- Back panel of a delivery robot's body. A technician removes it to reach lamps, speaker and wiring.
- Datum: floor midway between the drive wheels; x right, y rearward, z up.
- Body outline: 440 x 490 mm, corners of 80 mm radius.
- It meets the side panels at y 165.5, the base at z 246 and the cap at z 916.
- Two steel braces with their rear faces at y 219 offer M3 threads at x ±120, z 335 and 820.
- A loudspeaker behind it, at z 570, reaches back to y 239. Its body is 56 mm wide; its ears, backed by a steel bracket, reach out to x ±45 with their rear faces at y 223, and have their screws at x ±40.
- Warm air from the electronics gathers under the roof at z 920.
- Hand pushes up to 60 N; wiped with cleaner.
- 2,000 a year.

Four screws from the rear and no wires let this cover come off in one movement. It is a 3 mm ABS moulding, 669 mm high, that wraps round both rear corners and ends at y 166, 0.5 mm from the side panels.

The braces stand 26 mm behind the outer face. Long screws through the skin would bend it inward when tightened. Instead four wells, 23 mm deep and drafted by 1.5 degrees, carry the screw seats down to the braces. The heads disappear, and the wells prop the skin against a push.

Three level ribs, 1.6 mm thick and 280 mm long, stiffen the flat middle. They stand only 3 mm high and add about a tenth to its stiffness.

Alone, the middle is too soft for the 60 N push. Taken as a plate 280 mm wide and clamped at both corners, the skin bends 0.00725 x 60 x 280² / 5640 = 6 mm, and the speaker is only 3 mm behind it. So the cover has four posts inside, at x ±33, z 556 and 584: crosses of 1.6 mm ribs, 6 mm across at the root, 18.5 mm long and drafted by 1 degree, which stop 0.5 mm short of the speaker's ears and pass the push to the steel behind them.

Between the posts, the sound slots leave bars 4 mm wide and 56 mm long. A thumb that puts all 60 N on two of them, clamped at their ends, bends them 60 x 56³ / (192 x 2200 x 18) = 1.4 mm. With the 0.5 mm of play that makes 1.9 mm, and leaves 1.1 mm for the give of their ends. Away from the speaker the closed skin still bends 6 mm, but nothing stands within 9 mm of it there. It bends further at its free upper and lower edges, and at the vents, whose bars are 5 mm wide and 110 mm long: the same thumb bends two of them 60 x 110³ / (192 x 2200 x 22.5) = 8.4 mm more than the skin round them. Behind the middle of the vents and of both edges, 25 mm is free.

Five slots of 56 x 3 mm let the speaker sound. Four slots of 110 x 4 mm at z 880 release warm air just below the roof. Wells, posts and slots all open along the pull, so the mould needs no slide.

CAD program (build123d, mm):

```python
"""Rear cover."""

from math import radians, tan
from build123d import *

WIDTH, DEPTH, CORNER = 440, 490, 80
HALF_D = DEPTH / 2
TANGENT = HALF_D - CORNER  # where the corners run into the sides
WALL = 3
SEAM = 0.5
DRAFT = 1
BODY_Z = 246
LEDGE_Z = 276
SIDE_SEAM = 916
RIB_T = 1.6
COVER_RIBS = (280, 450, 700)
VENT_W, VENT_PITCH = 4, 9
COVER_VENT_Z, COVER_VENT_L, COVER_VENTS = 880, 110, 4
SOUND_L, SOUND_W, SOUND_PITCH, SOUND_SLOTS = 56, 3, 7, 5
WELL_D = {3: 10, 4: 13}  # by screw, for its large washer
FLOOR_T = 6
BRACE_T = 3
FLOOR_TOP = LEDGE_Z + FLOOR_T
SHELF_TOP = 614
BAYS = {"lower": (FLOOR_TOP, 235, 335), "upper": (SHELF_TOP, 290, 820)}  # deck, height of the opening, height of its brace
LINER_REAR = 205
LINER_BOSS = 11
BRACE_Y = LINER_REAR + LINER_BOSS
DOOR_EDGE = -TANGENT - 1
SPEAKER_Z = 570
EAR_REAR, EAR_GAP = 223, 0.5  # rear faces of the speaker's ears, and the posts' play behind them
POST_W, POST_PITCH = 6, (66, 28)
REAR = (0, 1, 0)
SIDES = (1, -1)
HANGING = (Align.CENTER, Align.CENTER, Align.MAX)
CLEAR = {3: 3.4, 4: 4.5, 5: 5.5, 6: 6.6, 2.9: 3.4, 4.2: 4.5, 4.8: 5.5}  # clearance holes
FAR = 1000


def level(z):
    return Plane.XY.offset(z)


def across(y):
    """Sketch plane with x to the right and z up; it faces the front."""
    return Plane.XZ.offset(-y)


def facing(way, points):
    return [Plane(origin=p, z_dir=way).location for p in points]


def paired(points):
    """Each point and its mirror image on the left side."""
    return [(s * p[0], *p[1:]) for s in SIDES for p in points]


def each(places, inner):
    return [place * at for place in places for at in inner]


def holes(places, d, depth, start=0):
    """Holes that begin start under each place and run depth further against its z."""
    with Locations(*[at * Pos(0, 0, -start) for at in places]):
        Cylinder(d / 2, depth, align=HANGING, mode=Mode.SUBTRACT)


def cones(places, d, length, start=0, draft=DRAFT, mode=Mode.ADD):
    """Drafted bosses whose free ends lie start under each place."""
    with Locations(*[at * Pos(0, 0, -start) for at in places]):
        Cone(d / 2 + length * tan(radians(draft)), d / 2, length, align=HANGING, mode=mode)


def flipped(places):
    return [at * Rot(180, 0, 0) for at in places]


def outline(inset, z):
    with BuildSketch(level(z)) as plan:
        RectangleRounded(WIDTH - 2 * inset, DEPTH - 2 * inset, CORNER - inset)
    return plan.sketch


BRACES = [Pos(0, 0, bay[2]) for bay in BAYS.values()]
COVER_SCREWS = facing(REAR, paired([(120, BRACE_Y + BRACE_T + WALL, 0)]))


def wells(seats, depth, grow=0, d=WELL_D[3]):
    """Counterbored wells that carry a screw head depth under the skin."""
    with BuildPart() as well:
        cones(flipped([at * Pos(0, 0, -grow) for at in seats]), d + 1.4 * grow, depth, draft=1.5)
    return well.part


COVER_DEPTH = HALF_D - BRACE_Y - BRACE_T - WALL

seats = each(BRACES, COVER_SCREWS)
with BuildPart() as cover:
    extrude(outline(0, BODY_Z), amount=SIDE_SEAM - SEAM - BODY_Z)
    extrude(outline(WALL, BODY_Z), amount=FAR, mode=Mode.SUBTRACT)
    split(bisect_by=across(-DOOR_EDGE), keep=Keep.BOTTOM)
    add(wells(seats, COVER_DEPTH, WALL))
    add(wells(seats, COVER_DEPTH), mode=Mode.SUBTRACT)
    holes(seats, CLEAR[3], WALL)
    with BuildSketch(across(HALF_D)):
        with Locations((0, SPEAKER_Z)):
            with GridLocations(0, SOUND_PITCH, 1, SOUND_SLOTS):
                SlotOverall(SOUND_L, SOUND_W)
        with Locations((0, COVER_VENT_Z)):
            with GridLocations(0, VENT_PITCH, 1, COVER_VENTS):
                SlotOverall(COVER_VENT_L, VENT_W)
    extrude(amount=WALL, mode=Mode.SUBTRACT)
    with BuildSketch(across(HALF_D - WALL)):
        with Locations(*[(0, z) for z in COVER_RIBS]):
            Rectangle(WIDTH - 2 * CORNER, RIB_T)
    extrude(amount=WALL)
    for size in ((POST_W, RIB_T), (RIB_T, POST_W)):  # crossed ribs: posts that pass a push to the speaker's ears
        with BuildSketch(across(HALF_D - WALL)):
            with Locations((0, SPEAKER_Z)):
                with GridLocations(*POST_PITCH, 2, 2):
                    Rectangle(*size)
        extrude(amount=HALF_D - WALL - EAR_REAR - EAR_GAP, taper=DRAFT)

result = cover.part
```
